- An underwater vehicle is steered, and sometimes hauled out, by its tether. Two of these pieces, face to face, hold the tether at the stern so that its electrical entry never feels a pull.
- Tether: 7.5 mm across, soft jacket, not to be bent tighter than 25 mm radius.
- Datum: the point on the centre line where the tether is released aft. It arrives from one side, running forward and inward at 45° to the centre line.
- Mounting: the flat underside of a 10 mm aluminium plate, 7.5 mm above the tether's axis, reaching from the datum to 44 mm forward. Four M5 threads lie 25 mm either side of the centre line, 14 and 35 mm forward.
- Loads: 400 N straight aft; 150 N across the exit.
- Fresh or chlorinated water, sunlight.
- 20 pieces a year.

A straight clamp would have to hold 400 N by squeeze alone and might crush the conductors. Here the groove turns the tether through 135° round a 25 mm radius. With friction of 0.3 that halves the pull, e^(0.3 × 2.36) = 2, before the end of the groove. The bore is 6.7 mm, an 11% squeeze on the jacket.

Aft of the datum the groove opens into a trumpet, also of 25 mm radius, so a sideways pull can't kink the tether. A short cone eases the way in at the other end.

The groove forks to both sides. That makes the piece symmetrical, and one shape turned over is its own partner. Each half's plate is 7.5 mm thick, and the screws pass on both sides of the groove, with about 4 mm of wall or more beside it. Curved channels and a flared mouth suit nylon powder printing, which needs no supports.

CAD program (build123d, mm):

```python
"""Tether clamp. One half; the groove forks, so that the same piece turned over is the other."""

import math
from build123d import *

CLEAR = {2: 2.4, 2.5: 2.9, 3: 3.4, 4: 4.5, 5: 5.5}  # clearance holes, ISO 273
SIDES = (1, -1)


def polar(r, degrees):
    return r * math.cos(math.radians(degrees)), r * math.sin(math.radians(degrees))


CLAMP_T = 7.5  # each half
CLAMP_BORE = 6.7  # squeezes the tether by 11%
CLAMP_BEND = 25  # radius of the groove and of the trumpet
CLAMP_WRAP = 135  # the groove leads the tether in from the quarter, round a capstan
CLAMP_RIM = 18  # beyond the groove
CLAMP_FRONT = -44
CLAMP_SCREWS = [(s * CLAMP_BEND, y) for s in SIDES for y in (-14, -35)]


def rounded(*corners):
    """A polygon from corners (x, y) or (x, y, radius)."""
    points = [c[:2] for c in corners]
    if sum(a[0] * b[1] - a[1] * b[0] for a, b in zip(points, points[1:] + points[:1])) < 0:
        points.reverse()
    with BuildSketch() as shape:
        Polygon(*points, align=None)
        for x, y, radius in (c for c in corners if len(c) == 3):
            fillet(shape.vertices().sort_by_distance((x, y, 0))[0], radius)
    return shape.sketch


r, bend = CLAMP_BORE / 2, CLAMP_BEND
mouth, (wing, entry) = r + bend, polar(bend + CLAMP_RIM, 180 + CLAMP_WRAP)
with BuildPart() as clamp:
    extrude(rounded((0, bend), (bend, bend), (bend, 0, 6), (bend + wing, entry, 4), (bend + wing + CLAMP_FRONT - entry, CLAMP_FRONT, 8), (0, CLAMP_FRONT)), CLAMP_T)
    revolve(rounded((0, 1), (CLAMP_T - 1, 1), (mouth + 1, bend - 3), (mouth + 1, bend, 0.8), (0, bend)), Axis.Y.reverse(), 90)
    with BuildSketch():
        Rectangle(mouth, bend, align=Align.MIN)
        with Locations((mouth, 0)):
            Circle(bend, mode=Mode.SUBTRACT)
    revolve(axis=Axis.Y, mode=Mode.SUBTRACT)
    with BuildSketch(Plane.XZ):
        Circle(r)
    revolve(axis=Axis((bend, 0, 0), (0, 0, 1)), revolution_arc=CLAMP_WRAP + 5, mode=Mode.SUBTRACT)
    with Locations(Plane(Vector(bend, 0) + polar(bend, 180 + CLAMP_WRAP), z_dir=polar(1, CLAMP_WRAP - 90))):
        Cone(r - 1, r + 3, 6, mode=Mode.SUBTRACT)  # eases the way in
    mirror(about=Plane.YZ)
    with Locations(*CLAMP_SCREWS):
        Hole(CLEAR[5] / 2)

result = clamp.part
```
